Staff work right beside a conveyor's side drive, where a line shaft turns mitre gears. Please cover it over a length of 1,996 mm. The same cover, turned end for end, closes the far side.

Datum: the line shaft's axis; x outward, z up. Lengths from the section's leading end.
- Shaft bearings: top at z 34.5, feet out to x 70.
- Chain on the shaft, on the drive side at length 396: top at z 36.4.
- Glass passes at z 60.
- On the drive side an upright plate at x -93 to -90 closes the inner side, top at z 37.
- Brackets: underside at z -56.5, ends at x 70. On the drive side a 2 mm tray is welded under them, out to x 49. M6 holes are tapped from below at x 61, at lengths 614, 1,758 and 1,814.

A plate cut to suit closes one end. People will lean on it. It must come off sideways without disturbing shaft or rollers. 24 a year.

There are only 25 mm between bearings and glass, so the cover has to be thin and flat on top. I take 2 mm S235, laser-cut and folded. Its top lies 4.5 above the bearings, 2.6 above the chain and 19 under the glass.

From the inner edge at x -93 the top runs outward, then comes a bevel of 44 x 30, an upright side and a 27 mm return under the brackets. The folds stiffen the long sheet. The side clears the bearings' feet by 7. On the drive side, when someone leans on the top, a bare inner edge comes to rest on the upright plate only after 2 mm. That brings the top too near the running chain: above it the sheet has then sunk by 2 x 78 / 171 = 0.9, and 500 N there bend it, as a plate of stiffness 154,000 N mm held along both sides, by another 0.017 x 500 x 171² / 154,000 = 1.6. Together that is 2.5 of the 2.6. So I have a rubber strip, 10 mm wide and 2 thick, stuck under the inner edge, which then rests on the plate at once and leaves about 1 mm. When the cover comes off, the strip passes 0.6 above the chain.

On the far side that edge needs a plate too. With nothing under it, the cover folds down when someone leans on it: 500 N above x 0 bend the upright side with 500 x 78 = 39 N m, which over a bracket's width of 80 mm is 730 MPa, against the 235 of S235. So I ask the designer of the far side's brackets to weld the same upright plate on them: 3 mm thick, 1,996 long and 75.5 high, from the brackets' tops to z 37. It is moved straight across and not turned, so that its notches meet the rollers' other ends. The plate then takes 500 x 78 / 171 = 228 N, and the side carries the rest straight down. Under a palm 80 mm across, the top bears 3 x 500 / (2π x 2²) x (1 + 1.3 ln(2 x 171 / (π x 40))) = 137 MPa. The strip and the plates are pieces of their own, so the model below is the bare sheet.

The return flange touches the brackets' undersides and has three 6.6 mm holes, so no screw heads show on top. With the screws out, the cover slides off sideways. The return is folded first, because the brake's tool can't reach it once the side is up.

The part in CadQuery (millimetres):

```python
"""Infeed cover.

The origin is the top's inner edge at the leading end, at half the sheet's thickness: x -93, z 40 from the shaft's axis.
Here outward is -x, up is +y, and z runs along the cover.
A rubber strip of 10 x 2, which is not drawn, is stuck under the inner edge.
"""

import cadquery as cq

CLEAR = {4: 4.5, 6: 6.6, 8: 9, 10: 11, 12: 13.5, 16: 17.5, 20: 22, 24: 26}  # ISO 273 clearance holes
PASS_HEIGHT = 940
UCP205 = dict(bore=25, height=36.5, foot=(140, 38, 15), bolts=105, bolt=10, body=(69, 23), ring=(33.7, 34.1, 14.3), grub=6)
RING_D = 120
ROLLER_Z = PASS_HEIGHT - RING_D / 2
STRIP_TOP = ROLLER_Z - UCP205["height"]
SECTIONS = {
    "Table": dict(start=-790, end=-4438, roller=-1140, rollers=17, chain=-1040, legs=(-890, -2410, -3930), brackets=(-930, -1230, -1830, -2430, -3030, -3630, -4230), couplings=(-2030, -3230)),
    "Infeed": dict(start=-4444, end=-6440, roller=-4540, rollers=10, chain=-4840, legs=(-4690, -6210), brackets=(-4630, -5030, -5630, -6230), couplings=(-5230,)),
}
BRACKET = (167, 80, 18)
LINE_SHIM_T = 2
BRACKET_Z = STRIP_TOP - LINE_SHIM_T - BRACKET[2]
COVER_T, COVER_R, COVER_IN, COVER_OUT, COVER_TOP, COVER_BEVEL, COVER_RETURN, COVER_SCREW = 2, 6, 1892, 2063, 920, (44, 30), 27, (2046, 28)
COVER_LOW = BRACKET_Z - COVER_T / 2
COVER_FOLD = [(COVER_BEVEL[0] - COVER_OUT, COVER_TOP), (-COVER_OUT, COVER_TOP - COVER_BEVEL[1]), (-COVER_OUT, COVER_LOW)]


def section_length(section):
    return section["start"] - section["end"]


def cover_screws(section):
    return [y - COVER_SCREW[1] for y in section["brackets"][1::2]] + [section["brackets"][-1] + COVER_SCREW[1]]


section = SECTIONS["Infeed"]
length = section_length(section)
low = COVER_LOW - COVER_TOP
inner = -COVER_IN - COVER_T / 2

# Block with the cover's outer shape, hollowed to the sheet and open at the inner side and both ends
cover = (
    cq.Workplane("XY", origin=(COVER_IN, -COVER_TOP, 0))
    .polyline(COVER_FOLD + [(inner, COVER_LOW), (inner, COVER_TOP)])
    .close()
    .offset2D(COVER_T / 2, "intersection")
    .extrude(length)
    .edges("|Z and (not >X)")
    .fillet(COVER_R + COVER_T)
    .faces("<Z or >Z or >X")
    .shell(-COVER_T)
)

# The bottom is only a narrow return
return_end = COVER_IN + COVER_RETURN - COVER_OUT
cover = cover.cut(
    cq.Workplane("XY", origin=(return_end, low, 0))
    .box(-return_end, 2 * COVER_T, length, centered=(False, True, False))
)

# Screw holes in the return
cover = cover.cut(
    cq.Workplane("XZ", origin=(COVER_IN - COVER_SCREW[0], low, 0))
    .pushPoints([(0, section["start"] - y) for y in cover_screws(section)])
    .circle(CLEAR[6] / 2)
    .extrude(COVER_T, both=True)
)

result = cover
```
